- The outer layer of an exoskeleton's waist belt: it ties a back plate, two hip joints and the belt webbing together.
- Datum: hip axis and mid-plane; heights from the axis.
- Back plate: front face 129 mm behind the axis. M4 screws 44 mm to each side, at +76 and −16 mm.
- Hips: inner faces 185 mm from the mid-plane, each with an M4 screw on the axis's line at +20 mm. Each hip can be set 20 mm inward or 10 mm outward with the shell still fixed.
- Frame tubes round the rear corners outside the shell, 65 mm inside radius.
- Every screw has a washer with a collar 6.5 mm in diameter and 1.2 mm long.
- Webbing, 38 mm wide, runs forward from each hip, 18° downward, and pulls with 200 N.
- A foam back pad, 130 × 176 mm, centred at +30 mm, is glued to the shell's inside. Above and below, its outer 4 mm stay free of stiff cloth.
- 1,000 a year; sweat and rain.

The belt must bend round the waist yet hold its height, so the shell is stiff cloth, 1.5 mm thick. It is cut hot to its outline, which seals the edges without a press tool.

The band is 78 mm high. That misses the upper plate screws, so a rounded panel, 122 × 168 mm, stands in the middle of the back and takes in all four. At its corners, of 22 mm radius, only 2.3 mm of the pad's edge stay free: the radius must become 26 mm, which follows the pad's 30 mm and leaves 4 mm all round.

Round the rear corners the shell turns at 105 mm radius, and so cuts across the tubes' tighter bend. When the hips are set inward, it has that corner to move into and needn't be unscrewed.

Ahead of each hip it becomes a flap that turns inward and dips 18° with the webbing, tapering to 48 mm. The webbing is stitched on over 60 mm, with a box and a cross. The box alone, 54 × 32 mm, has about 57 stitches of 3 mm: 200 / 57 = 3.5 N on each, and a stout polyester thread holds over 30 N.

The screw holes are 6.3 mm, so the washers' collars stick in them. The collars are shorter than the cloth is thick, so the cloth is squeezed by a fifth and no more.

The part in CadQuery (millimetres):

```python
"""Belt shell."""

import math
import cadquery as cq

LEFT, RIGHT = SIDES = (1, -1)
BACK_Y, PLATE_T = 133, 4
BELT_SCREWS = [(side * 44, y) for y in (76, -16) for side in SIDES]
HIP_X = 185
NECK_SCREW = (0, 20)
BELT_W, BELT_Z, BELT_DIP, BELT_AT = 38, 15, 18, (-50, 2)
SHELL_T, SHELL_H, SHELL_CORNER = 1.5, 78, 6  # the belt's stiff outer cloth: its edges are sealed by the hot cut, and bound with tape
SHELL_BEND = 105  # it cuts across the frame tubes' corners, and lies in them at the least width, so it stays screwed on while the width is set
FLAP_Y, FLAP_TURN, FLAP_BEND, FLAP_L, FLAP_END = -24, 28, 50, 64, 48  # ahead of each hip it turns inward, and tapers to the strap
LUMBAR_W = 130
LUMBAR_H = 176
LUMBAR_Z = 30
LUMBAR_CORNER = 30
LUMBAR_RIM = 4
SHELL_HOLE = 6.3
LINING_X, LINING_Y = HIP_X - SHELL_T, BACK_Y - PLATE_T - SHELL_T


def cos(angle):
    return math.cos(math.radians(angle))


def tan(angle):
    return math.tan(math.radians(angle))


def frame(origin, x_dir, z_dir):
    return cq.Location(cq.Plane(origin, x_dir, z_dir))


def shift(x, y, z):
    return cq.Location((x, y, z))


def turn(axis, angle):
    return cq.Location((0, 0, 0), axis, angle)


def rolled(angle, radius, skew=0):
    """The move along x through a bend toward +z (or -z, if the angle is negative) whose line is turned by skew."""
    side = math.copysign(radius, angle)
    return (
        turn((0, 0, 1), -skew)
        * shift(0, radius * math.radians(abs(angle)) * tan(skew), side)
        * turn((0, 1, 0), -angle)
        * shift(0, 0, -side)
        * turn((0, 0, 1), skew)
    )


class Band:
    """A strip as it lies: straights and bends along its middle, with x along it, y across and z outward."""

    def __init__(self, start, width, thick):
        self.end, self.width, self.thick = start, width, thick
        self.length, self.stretches = 0, []  # each: place, distance from the start, length, angle, inside radius, skew

    def ahead(self, length):
        return self.go(shift(length, 0, 0), length, 0, 0, 0)

    def bend(self, angle, radius, skew=0):
        middle = radius + self.thick / 2
        return self.go(rolled(angle, middle, skew), middle * math.radians(abs(angle)) / cos(skew), angle, radius, skew)

    def go(self, move, length, *bend):
        if self.stretches and not bend[0] and not self.stretches[-1][3]:
            self.stretches[-1][2] += length
        else:
            self.stretches.append([self.end, self.length, length, *bend])
        self.end, self.length = self.end * move, self.length + length
        return self

    def run(self, rows):
        for length, angle, radius, skew in rows:
            if length:
                self.ahead(length)
            if angle:
                self.bend(angle, radius, skew)
        return self

    def rows(self):
        return [(0 if angle else length, angle, radius, skew) for _, _, length, angle, radius, skew in self.stretches]

    def turned(self):
        """The same strip from its other end, to be carried on beyond its start."""
        return Band(self.end * turn((0, 0, 1), 180), self.width, self.thick).run(self.rows()[::-1])

    def unrolled(self, *point):
        """Where a point on one of the straights lies in the flat."""
        spots = [
            (cq.Plane(place).toLocalCoords(cq.Vector(*point)), start, length)
            for place, start, length, angle, _, _ in self.stretches
            if not angle
        ]
        spot, start, _ = min(spots, key=lambda s: abs(s[0].z) + max(-s[0].x, s[0].x - s[2], 0))
        return start + spot.x, spot.y


BELT_PLANE = shift(0, *BELT_AT) * turn((1, 0, 0), BELT_DIP)


def flap(side):
    """On the outside of the shell's flap, at the end of its bend: x along the belt's strap."""
    bend = cq.Plane(BELT_PLANE).toLocalCoords(cq.Vector(0, FLAP_Y, BELT_Z)).y
    return BELT_PLANE * frame((side * HIP_X, bend, 0), (0, -1, 0), (side, 0, 0)) * rolled(-FLAP_TURN, FLAP_BEND + SHELL_T)


def round_the_hip(start, inset, side):
    """The rows of a layer that lies that far inside the shell, from that x on the back."""
    return [
        (LINING_X - SHELL_BEND - start, -90, SHELL_BEND - inset, 0),
        (LINING_Y - SHELL_BEND - FLAP_Y, -FLAP_TURN, FLAP_BEND - inset, -side * BELT_DIP),
        (FLAP_L + BELT_W / 2, 0, 0, 0),
    ]


def flap_corners(band, side, rim):
    """In the band's flat: where the flap leaves its lower edge, the flap's end, and where it joins the upper edge."""
    ends = [
        band.unrolled(*(flap(side) * shift(FLAP_L + rim, way * side * (FLAP_END / 2 + rim), 0)).toTuple()[0])
        for way in SIDES
    ]
    x, y = band.unrolled(*(flap(side) * shift(SHELL_CORNER, 0, 0)).toTuple()[0])
    low, high = [(x - side * (edge - y) * tan(BELT_DIP), edge) for edge in (band.width / 2, -band.width / 2)]
    return [low, *ends, high]


def shell_band():
    start = frame((0, LINING_Y + SHELL_T / 2, BELT_Z), (-1, 0, 0), (0, 1, 0))
    return Band(start, SHELL_H, SHELL_T).run(round_the_hip(0, 0, RIGHT)).turned().run(round_the_hip(0, 0, LEFT))


def shell_blank(band):
    """The shell's cloth in the flat, with its middle layer on z = 0."""
    outline = flap_corners(band, RIGHT, 0) + flap_corners(band, LEFT, 0)[::-1]
    belt = (
        cq.Workplane("XY")
        .workplane(offset=-SHELL_T / 2)
        .polyline(outline)
        .close()
        .extrude(SHELL_T)
        .edges("|Z")
        .fillet(SHELL_CORNER)
    )
    lumbar = (
        cq.Workplane("XY")
        .box(LUMBAR_W - 2 * LUMBAR_RIM, LUMBAR_H - 2 * LUMBAR_RIM, SHELL_T)
        .edges("|Z")
        .fillet(LUMBAR_CORNER - 2 * LUMBAR_RIM)
        .translate((*band.unrolled(0, LINING_Y, LUMBAR_Z), 0))
    )
    screws = [band.unrolled(x, LINING_Y, z) for x, z in BELT_SCREWS]
    screws += [band.unrolled(side * HIP_X, *NECK_SCREW) for side in SIDES]
    holes = cq.Workplane("XY").pushPoints(screws).circle(SHELL_HOLE / 2).extrude(SHELL_T, both=True)
    return belt.union(lumbar).cut(holes)


band = shell_band()
blank = shell_blank(band)

box = blank.val().BoundingBox()
reach = max(box.ymax, -box.ymin)
skews = [0] + [stretch[5] for stretch in band.stretches] + [0]
pieces = []
for k, (place, start, length, angle, radius, skew) in enumerate(band.stretches):
    middle = radius + band.thick / 2
    if not angle:
        before, after = reach * tan(skews[k]), reach * tan(skews[k + 2])
        straight = (
            cq.Workplane("XY")
            .polyline([
                (start - before, -reach),
                (start + length - after, -reach),
                (start + length + after, reach),
                (start + before, reach),
            ])
            .close()
            .extrude(band.thick, both=True)
        )
        pieces.append(blank.intersect(straight).val().moved(place * shift(-start, 0, 0)))
        continue
    across = cq.Workplane("YZ").rect(band.width / cos(skew), band.thick)
    if abs(skew) < 1e-3:
        side = math.copysign(1, angle)
        bend = across.revolve(abs(angle), (0, side * middle, 0), (-side, side * middle, 0))
        pieces.append(bend.val().moved(place))
    else:
        section = across.val().moved(turn((0, 0, 1), -skew))
        pieces.append(
            cq.Solid.makeLoft([section.moved(place * rolled(angle * step / 6, middle, skew)) for step in range(7)])
        )

strip = cq.Workplane(obj=pieces[0])
for piece in pieces[1:]:
    strip = strip.union(cq.Workplane(obj=piece))

result = strip
```
